Liquid spilled over a robot's housing can come through vents and run down the inside of its rear plate. Mains parts hang on that plate below. This part must catch the liquid and lead it away.

Positions are from the machine's centre line, the rear plate's inner face and the bench.

- Power supply: from 120 mm left to 40 mm right, 30 mm deep, top at 161.5 mm.
- Mains inlet: from 184 to 156 mm left, 24 mm deep, lower than the supply.
- Drain: a 6 mm hole in the deck, 223 mm left and 28 mm in front of the plate; the deck is at 30 mm.
- End wall 234 mm left.
- A carriage sweeps past with its underside at 192 mm, up to 3 mm from the plate.
- The plate can be drilled to suit, and a bead of sealant can be laid along the joint.
- It has to come off for service. Build rate: 60 a year.

A simple channel is enough, so I cut it from 2 mm aluminium 5052 by laser and make two bends. It won't rust, and it needs no coating inside the housing.

It is 264 mm long, which covers both supply and inlet, and 36 mm deep, 6 mm more than the supply. The front lip stands 10 mm above the channel's floor. The back wall is 17 mm high and lies flat on the rear plate; sealant along its top turns the running water into the tray.

The channel itself is straight and is mounted 1.5° out of level. That gives 264 × sin 1.5° = 7 mm of fall to the left, where the open end stops about 5 mm short of the drain. It still clears the supply by over 4 mm and the carriage's underside by about the same.

Two 4.2 mm holes in the back wall, 180 mm apart, take press-in M3 nuts, so the tray unscrews from outside.

The model, in build123d:

```python
"""Drip tray. Roofs the supply and the inlet, and leads what runs down the rear plate past them.

Drawn level, with x to the right and y to the rear. The origin is the middle of its length, at its back face and underside;
it is mounted 86 mm left of the machine's centre line and 167 mm above the bench, and the tray is tilted about it."""

from build123d import *

BACK = (0, 1, 0)
SIDES = (-1, 1)
CLINCH_HOLE = {3: 4.2, 4: 5.4, 6: 8.7}
SHEET_T = 2
BEND_R = 2
BEND_OUT = SHEET_T + BEND_R
TRAY_L = 264
TRAY_W = 36
TRAY_BACK = 17
TRAY_LIP = 12
TRAY_SCREW_Z = 11
TRAY_PITCH = 180


def spots(points, way):
    """A place at each point, with its z along way: out of the face that a hole or screw enters."""
    return [Location(Plane(origin=p, z_dir=way)) for p in points]


def sunk(places, depth):
    return [p * Pos(0, 0, -depth) for p in places]


def turned(profile):
    """A solid of revolution about z from (radius, z) corners."""
    with BuildPart() as part:
        with BuildSketch(Plane.XZ):
            Polygon(*profile, align=None)
        revolve(axis=Axis.Z)
    return part.part


def cut(places, profile):
    tool = turned([(0, 0), *profile])
    with Locations(*places):
        add(tool, mode=Mode.SUBTRACT)


def drilled(places, d, depth):
    cut(places, [(d / 2, 0), (d / 2, -depth), (0, -depth)])


def folded(plane, path):
    """Section of a folded sheet: one face follows the path, the metal lies to its right."""
    face = [Vector(p) for p in path]
    ways = [(b - a).normalized() for a, b in zip(face, face[1:])]
    normals = [Vector(w.Y, -w.X) for w in ways]
    mitres = [normals[0], *((a + b) / (1 + a.dot(b)) for a, b in zip(normals, normals[1:])), normals[-1]]
    other = [p + m * SHEET_T for p, m in zip(face, mitres)]
    with BuildSketch(plane) as section:
        Polygon(*other, *face[::-1], align=None)
        for k in range(1, len(face) - 1):
            radii = (BEND_R, BEND_OUT) if ways[k - 1].cross(ways[k]).Z > 0 else (BEND_OUT, BEND_R)
            for corner, radius in zip((face[k], other[k]), radii):
                fillet(section.vertices().sort_by_distance(corner)[0], radius)
    return section.sketch


tray_screws = spots([(s * TRAY_PITCH / 2, SHEET_T, TRAY_SCREW_Z) for s in SIDES], BACK)

with BuildPart() as tray:
    extrude(folded(Plane.YZ, [(0, TRAY_BACK), (0, 0), (-TRAY_W, 0), (-TRAY_W, TRAY_LIP)]), amount=TRAY_L / 2, both=True)
    drilled(sunk(tray_screws, SHEET_T), CLINCH_HOLE[3], SHEET_T)

result = tray.part
```
